The bottom of a stove kettle stands on gas rings and 180 mm hotplates, touching the plate over at least 145 mm, and carries 30 N of boiling water. It must close, watertight, a finished red body of 0.9 mm sheet, 202.2 mm across inside and 204 mm outside, whose foot turns outward 9.5 mm above the hob and rises again to a free edge at 13.1 mm, 207.8 mm across outside, leaving a 1 mm groove between wall and edge. The joint may not heat or mark the body's colour, nor stand out beyond 215 mm; 60,000 a year.

The joint decides the shape. Heat is ruled out, so the rim is rolled round the body's foot: under it, up outside, over its free edge and down into the 1 mm groove. No sheet can be rolled 2.2 mm down into a groove that is already closed to 1 mm, so the body has to come with its foot flanged straight out. The rolls then fold flange and rim up together, and the foot's sizes above are those of the closed seam. Sheet of 1.0 mm fills that groove, and the two hooks lap by 2.2 mm. Bare metal would still weep, so a film of food-grade sealing compound goes into the rim before it is rolled. The finished bead is 209.8 mm across.

Rolling needs backing. From the stove face the sheet climbs at 58° to a crest 17.8 mm high, then drops as a wall that plugs the body. The crest stands 3.3 mm above the bead, so the wall backs the whole seam, and the groove under the crest takes the seaming chuck.

The stove face is flat over 162 mm. The bead's lowest point is 8.5 mm up, so the kettle never stands on its seam.

I use aluminium 3003, blanked, drawn in two steps and trimmed. It is painted on the stove's side before seaming, so the paint has to survive the rolls.

CAD program (OpenSCAD, mm):

```openscad
// Base.

$fn = 96;
REV_FN = 360; // facets of the revolve

SHELL_T = 0.9; // sheet
BASE_T = 1.0;
SHELL_R = 102;
SEAM_LOW = 8.5;
SEAM_TOP = 14.5;
HOOK_TOP = 13.1; // hooks of the double seam
HOOK_LAP = 2.2;
STOVE_R = 81; // flat for a 180 mm hotplate; the crest rises past the seam, to take the chuck
STOVE_BEND = 8;
CREST_BEND = 3;
PAN_SLOPE = 58;
FOLD_R = SHELL_R + BASE_T / 2; // middle of the seam's lower fold
FOLD_Z = SEAM_LOW + 1.5 * BASE_T + SHELL_T;

half = BASE_T / 2;
wall_r = FOLD_R - SHELL_T - BASE_T; // middle of the wall that plugs the shell

// Centres of the bends
rise = [STOVE_R, half + STOVE_BEND];
run = wall_r - CREST_BEND * (1 + sin(PAN_SLOPE)) - (STOVE_R + STOVE_BEND * sin(PAN_SLOPE));
crest = [
    wall_r - CREST_BEND,
    rise[1] - (STOVE_BEND + CREST_BEND) * cos(PAN_SLOPE) + run * tan(PAN_SLOPE)
];
fold = [FOLD_R, FOLD_Z];
fold_bend = BASE_T + SHELL_T;
curl_bend = fold_bend / 2;
curl = [FOLD_R + fold_bend - curl_bend, SEAM_TOP - BASE_T - SHELL_T / 2];
hook_end = HOOK_TOP - HOOK_LAP;

// Point of a bend, at an angle in degrees from the radial direction.
function on_bend(centre, radius, angle) =
    centre + radius * [cos(angle), sin(angle)];

// Points of a bend, from angle a to angle b.
function bend(centre, radius, a, b) =
    let (n = ceil(abs(b - a) / 360 * $fn))
    [for (i = [0:n]) on_bend(centre, radius, a + (b - a) * i / n)];

rise_out = STOVE_BEND + half;
rise_in = STOVE_BEND - half;
crest_out = CREST_BEND + half;
crest_in = CREST_BEND - half;
fold_out = fold_bend + half;
fold_in = fold_bend - half;
curl_out = curl_bend + half;
curl_in = curl_bend - half;

profile = concat(
    // underside of the pan, then the outside of the seam
    [[0, 0]],
    bend(rise, rise_out, -90, PAN_SLOPE - 90),
    bend(crest, crest_in, 90 + PAN_SLOPE, 0),
    bend(fold, fold_out, 180, 360),
    bend(curl, curl_out, 0, 180),
    // end of the hook
    [[curl[0] - curl_out, hook_end], [curl[0] - curl_in, hook_end]],
    // inside of the seam, then the top of the pan
    bend(curl, curl_in, 180, 0),
    bend(fold, fold_in, 360, 180),
    bend(crest, crest_out, 0, 90 + PAN_SLOPE),
    bend(rise, rise_in, PAN_SLOPE - 90, -90),
    [[0, BASE_T]]
);

rotate_extrude($fn = REV_FN)
    polygon(profile);
```
